An aluminium piston must be kept off the hard anodised bore of its air cylinder by a sliding ring.

1. Bore: 25 mm.
2. Piston: 24.4 mm outside, with a groove 3.2 mm wide and 22 mm across at its root. The groove is closed on both sides, so the ring has to pass over the piston's edge.
3. Side load at full stroke: up to 85 N.
4. Sliding speed up to 500 mm/s, on the grease put in at assembly.
5. Temperature -10 to 60 °C, without jamming in the bore.
6. 5,000 rings a year.

Acetal slides well on an anodised bore with little grease, and it springs back after being opened over the piston. The ring is injection moulded, with its gate opposite the gap.

It is 22 mm inside and 24.9 mm outside. Lying on the groove's root, its 1.45 mm wall sets the play in the bore at 0.1 mm. The width of 3 mm leaves 0.2 mm in the groove. Under 85 N the pressure is 85 / (3 x 24.9) = 1.1 MPa.

The 1.5 mm gap lets the ring open for fitting, and it also takes up growth. From 20 to 60 °C the circumference grows by about 0.3 mm, and the free ring's diameter by about 0.1 mm. If the ring then touches the bore, a light force closes part of the gap and lays the wall back on the groove's root, so it doesn't jam. A closed ring would lose most of its play and couldn't give way.

The part in CadQuery (millimetres):

```python
"""Wear ring."""

import cadquery as cq

BORE = 25
WEAR_D, WEAR_ID, WEAR_W, WEAR_GAP = BORE - 0.1, 22, 3, 1.5  # split, so its wall alone sets the play; 0.25 proud of the piston
outer = WEAR_D
inner = WEAR_ID
width = WEAR_W
gap = WEAR_GAP

ring = cq.Workplane("YZ").circle(outer / 2).circle(inner / 2).extrude(width)
slot = cq.Workplane("YZ").center(0, outer / 2).rect(gap, outer).extrude(width)

result = ring.cut(slot)
```
